A motor's front bearing, 42 mm outside and 20 mm bore, stands 2 mm proud of its housing's face, and this piece must hold its outer ring in against up to 125 N of thrust from helical gears. It is already on the shaft, behind the bearing, when the rotor goes in, so it can be reached only by three M4 × 35 screws that come through the housing from the far side, on R29.5 at 20, −90 and 160°, and end 8.5 mm beyond the housing's face. The shaft's circlip, 27 mm across its eyes, turns inside it; the place is dry, and the need is 1,500 a year.

Nobody can hold a nut in there, so the ring carries the threads itself and the screws draw it up. At 125 N, each screw takes about 42 N. Six millimetres of 6061 is ample thread for that, and the ring is turned from tube and drilled in a jig.

A recess 42.2 mm across fits over the proud edge of the bearing, so the ring rides on it and stays centred while the rotor goes in. The recess is 1.7 mm deep against 2 mm of bearing. That leaves 0.3 mm to the housing, so that the screws clamp the bearing and not the housing's face. A gap of 0.1 mm wouldn't make that sure: a 6004 may be up to 0.12 mm narrower than its nominal 12 mm, and the ring would then land on the housing and leave the bearing 0.02 mm loose. The 0.3 mm still leaves 0.18 mm with the narrowest bearing for the turning tolerances of ring and housing.

The lip's bore is 36 mm: it bears only on the outer ring and clears the circlip's eyes by more than 4 mm a side. The 68 mm outside leaves 2.5 mm beyond the threads.

The model, in build123d:

```python
"""Bearing retainer. It rides on the front bearing's outer ring as the rotor goes in, and is screwed from the gear side.
z runs along the shaft towards the gears, and the housing's face is at z = 18"""

import math
from collections import namedtuple
from build123d import *

Tap = namedtuple("Tap", "d pitch depth drilled")
Bearing = namedtuple("Bearing", "bore outside width")
EASY = 0.1
FRONT_BEARING, FRONT_BEARING_AT = Bearing(20, 42, 12), 16  # 6004
FRONT_SHOULDER_D = 36  # the outer ring bears on it from both sides
RETAINER_D, RETAINER_THICK, RETAINER_GAP, RETAINER_TAP = 68, 6, 0.3, Tap(4, 0.7, 8, 9)  # a 6004 may be 0.12 narrower, which the gap must outlast
RETAINER_SCREW_R = 29.5
RETAINER_SCREW_ANGLES = (20, -90, 160)
CARRIER_HUB_AT = 18


def polar(radius, angle, up=0):
    return radius * math.cos(math.radians(angle)), up + radius * math.sin(math.radians(angle))


RETAINER_SCREWS = [polar(RETAINER_SCREW_R, a) for a in RETAINER_SCREW_ANGLES]


def chamfered(profile):
    """The profile's points as (radius, station), with each chamfer worked out."""
    spots, points = [Vector(p[0] / 2, p[1]) for p in profile], []
    for k, (spot, given) in enumerate(zip(spots, profile)):
        sides = (spots[k - 1], spots[(k + 1) % len(spots)])
        points += [spot + (side - spot).normalized() * given[2] for side in sides] if len(given) > 2 else [spot]
    return [(p.X, p.Y) for p in points]


def half_section(profile):
    with BuildSketch(Plane.XZ) as section:
        with BuildLine():
            Polyline(chamfered(profile), close=True)
        make_face()
    return section.sketch


def mouths(places, station, way=1):
    """Where holes start on the face at that station."""
    return Locations(*(Location((x, y, station), (0, 0 if way > 0 else 180, 0)) for x, y in places))


RETAINER_TO = CARRIER_HUB_AT - RETAINER_GAP
RETAINER_FROM = RETAINER_TO - RETAINER_THICK
RETAINER_OUTSIDE = [(RETAINER_D, RETAINER_FROM, 0.5), (RETAINER_D, RETAINER_TO, 0.5)]
RETAINER_INSIDE = [(FRONT_SHOULDER_D, RETAINER_FROM), (FRONT_SHOULDER_D, FRONT_BEARING_AT), (FRONT_BEARING.outside + 2 * EASY, FRONT_BEARING_AT),
                   (FRONT_BEARING.outside + 2 * EASY, RETAINER_TO, 0.5)]

with BuildPart() as retainer:
    revolve(half_section(RETAINER_OUTSIDE + RETAINER_INSIDE[::-1]), Axis.Z)
    with mouths(RETAINER_SCREWS, RETAINER_TO):
        CounterSinkHole(RETAINER_TAP.d / 2, RETAINER_TAP.d / 2 + 0.5, counter_sink_angle=90)

result = retainer.part
```
